- Seats the stem of a picking robot's tool on top of its gripper.
- Datum: centre of the gripper's flat top, z up.
- Stem: 24 mm, its end at z = 8, with an M8 thread in it. A flat notch, 6 mm high and 1.5 mm deep, is centred at z = 13 on the -x side; the gripper is turned to line up by it.
- Gripper top: 9 mm hole in the centre for an M8 screw from below, tightened to 15 kN; four M4 threads on a 32 mm circle at 45°; two 4 mm dowels on the same circle, along x, 6 mm proud.
- Bending at the stem's end up to 15 N m; the joint mustn't open.
- One per robot, 150 a year.

The M8 screw pulls the stem's end down hard, so what this piece needs is a flat floor and a close socket. It is turned and bored from 6061 bar.

The floor is 8 mm thick. Across the stem's end, 15 kN gives 43 MPa of pressure; 15 N m of bending relieves about 13, so the joint stays shut. The socket is 10 mm deep and makes the piece 18 mm high.

Its diameter follows from the M4 heads. They are 7 mm wide on the 32 mm circle, which leaves half a millimetre to the stem and, at 40 mm outside, half a millimetre to the edge.

An M5 thread in the side, at z = 13, takes the bolt that presses into the notch and clocks the gripper. The dowel holes stop at z = 7, below it. They are reamed 0.04 mm over size, so both dowels enter together.

The part in CadQuery (millimetres):

```python
"""Stem foot."""

import cadquery as cq

CLEAR = {3: 3.4, 4: 4.5, 5: 5.5, 6: 6.6, 8: 9, 16: 17.5}
LEAD_IN = 0.5
DOWEL_PLAY = 0.04  # an oversize reamer, where it slips in together with a second dowel or a pilot
STEM_D = 24
FOOT_D, FOOT_HIGH, FOOT_PCD, FOOT_BOLT_Z = 40, 18, 32, 13
FOOT_FLOOR, FOOT_DOWEL = 8, (4, 12)

r, c = FOOT_D / 2, LEAD_IN
foot = (
    cq.Workplane("XY")
    .circle(r)
    .extrude(FOOT_HIGH)
    .faces(">Z")
    .workplane(origin=(0, 0, 0))
    .hole(STEM_D, FOOT_HIGH - FOOT_FLOOR)
    .faces(">Z")
    .edges()
    .chamfer(c)
)
foot = foot.faces(">Z").workplane(origin=(0, 0, 0)).hole(CLEAR[8])
foot = (
    foot.faces(">Z")
    .workplane(origin=(0, 0, 0))
    .polarArray(FOOT_PCD / 2, 45, 360, 4)
    .hole(CLEAR[4])
)
foot = (
    foot.copyWorkplane(cq.Workplane("XY"))
    .pushPoints([(FOOT_PCD / 2, 0), (-FOOT_PCD / 2, 0)])
    .circle((FOOT_DOWEL[0] + DOWEL_PLAY) / 2)
    .cutBlind(FOOT_DOWEL[1] / 2 + 1)
    .faces("<Z")
    .edges(cq.selectors.RadiusNthSelector(0))
    .chamfer(c)
)
foot = (
    foot.copyWorkplane(cq.Workplane("YZ", origin=(-r, 0, FOOT_BOLT_Z)))
    .circle(5 / 2)
    .cutBlind(r)
)

result = foot
```
